This block ends a welded gas line on a panel base; we need 3,000 a year. Datum: centre of the mating face, tube towards -z.

- **Base:** M4 threads at x = ±10.9 mm. M4 x 14 screws, 7 mm heads, 2500 N each, at least 5 mm of thread engaged.
- **Port, on the axis:** 7.8 mm across, seat at z = -1, sealing circle 5.4 mm. The gasket is annealed 316L, 2 mm thick, 4.57 mm bore, between matching ports. Its guide ring needs 1.1 mm depth.
- **Tube:** 316L, 6.35 x 0.89 mm wall, orbital butt weld, 7 mm straight.
- **Room:** 32 x 11 mm, 19 mm high. Neighbours line the long sides, so helium for testing the installed seal comes from the tube side.

Expect 200 N sideways at the weld, vacuum to 20 bar, corrosive dry gases and 150 °C bakes. Gas-side roughness: Ra 0.13 µm at most, no crevices.

Two 2500 N screws bend the block over a 5.4 mm circle, so bending sets the section. I mill a 28.5 x 10 x 7.5 mm bar from strain-hardened 316L, 690 MPa yield. Annealed steel would bend, and its bead would flatten on the gasket. The screws keep 6.5 mm of thread.

The stub is turned from the same piece, which avoids a crevice. It matches the tube, with a 4.57 mm bore straight through. Its 9.5 mm length less a 1.5 mm root radius leaves 8 mm for the weld head.

The port is turned last, so tool marks run round the bead. The bead is 0.1 mm high, on a 6.3 mm ring whose flats back the gasket. The floor outside drops to 1.25 mm for the guide ring.

For helium, a 0.3 mm deep pocket leads from the port to a 2 mm through hole at x = 5.5, which opens between stub and screw head. Electropolishing finishes the gas side; its roughness is to be measured.

The part in build123d (millimetres):

```python
"""Flange block. Origin: the middle of the mating face; the stub points to -z."""

from math import cos, radians, sin, sqrt, tan
from build123d import *

LENGTH, WIDTH, THICK = 28.5, 10, 7.5
CORNER_R = 0.3
EDGE_BREAK = 0.1
STUB_D, STUB_LENGTH = 6.35, 9.5
STUB_WALL = 0.89
ROOT_R = 1.5  # backs the bar under the port, and leaves 8 of straight tube for the weld head
BORE_D = STUB_D - 2 * STUB_WALL  # reamed, then honed flush with the tube's bore
PORT_D, SEAT_DEPTH = 7.8, 1
PORT_CHAMFER = 0.25  # leads in the gasket's guide ring
RING_D = 6.3  # raised seal ring; its flats back the gasket on both sides of the bead
RELIEF_DEPTH = 1.25  # the floor round the ring clears the guide ring
BEAD_D = 5.4
BEAD_R, BEAD_HEIGHT = 0.5, 0.1  # the arc that sinks into the gasket
BROW_R, FLANK = 0.15, radians(45)  # past its crest it rounds into a slope that releases the gasket
LAND_DROP = 0.02  # the flat outside the bead lies lower than the one inside it
BLEND_R = 0.1  # at the feet of the bead, the edge of the ring and the corners of the floor
CREST = (BEAD_D / 2, BEAD_HEIGHT - SEAT_DEPTH)
INNER_FOOT = (CREST[0] - sqrt(BEAD_R**2 - (BEAD_R - BEAD_HEIGHT) ** 2), -SEAT_DEPTH)
BROW = (CREST[0] + BROW_R * sin(FLANK), CREST[1] - BROW_R * (1 - cos(FLANK)))
LAND_Z = -SEAT_DEPTH - LAND_DROP
OUTER_FOOT = (BROW[0] + (BROW[1] - LAND_Z) / tan(FLANK), LAND_Z)
BOLT_PITCH, BOLT_D, BOLT_CHAMFER = 21.8, 4.5, 0.3
LEAK_X, LEAK_D = 5.5, 2
POCKET_WIDTH, POCKET_DEPTH = 3, 0.3

back = Plane((0, 0, -THICK), x_dir=(1, 0, 0), z_dir=(0, 0, -1))
with BuildPart() as block:
    # Bar
    with BuildSketch():
        RectangleRounded(LENGTH, WIDTH, CORNER_R)
    extrude(amount=-THICK)
    chamfer(block.edges().filter_by(Plane.XY), EDGE_BREAK)

    # Weld stub
    with BuildSketch(Plane.XY.offset(-THICK)):
        Circle(STUB_D / 2)
    extrude(amount=-STUB_LENGTH)
    fillet(block.edges(Select.LAST).filter_by(GeomType.CIRCLE).sort_by(Axis.Z)[-1], ROOT_R)

    # Seal port and gas passage
    wall, ring = PORT_D / 2, RING_D / 2
    with BuildSketch(Plane.XZ) as port:
        with BuildLine():
            RadiusArc(INNER_FOOT, CREST, BEAD_R)
            RadiusArc(CREST, BROW, BROW_R)
            Polyline(BROW, OUTER_FOOT, (ring, LAND_Z), (ring, -RELIEF_DEPTH), (wall, -RELIEF_DEPTH),
                     (wall, -PORT_CHAMFER), (wall + PORT_CHAMFER, 0), (0, 0), (0, -SEAT_DEPTH), INNER_FOOT)
        make_face()
        fillet([v for v in port.vertices() if v.X > BORE_D / 2 and round(v.Y, 3) <= -SEAT_DEPTH], BLEND_R)
    revolve(axis=Axis.Z, mode=Mode.SUBTRACT)
    Hole(BORE_D / 2)

    # Bolt holes, chamfered at both mouths
    with Locations(Plane.XY, back):
        with GridLocations(BOLT_PITCH, 0, 2, 1):
            CounterSinkHole(BOLT_D / 2, BOLT_D / 2 + BOLT_CHAMFER, THICK, counter_sink_angle=90)

    # Leak-test pocket and hole
    with BuildSketch():
        SlotCenterPoint((LEAK_X / 2, 0), (LEAK_X, 0), POCKET_WIDTH)
    extrude(amount=-POCKET_DEPTH, mode=Mode.SUBTRACT)
    with Locations(back), Locations((LEAK_X, 0)):  # comes out between stub and screw head
        CounterSinkHole(LEAK_D / 2, LEAK_D / 2 + EDGE_BREAK, THICK, counter_sink_angle=90)

result = block.part
```
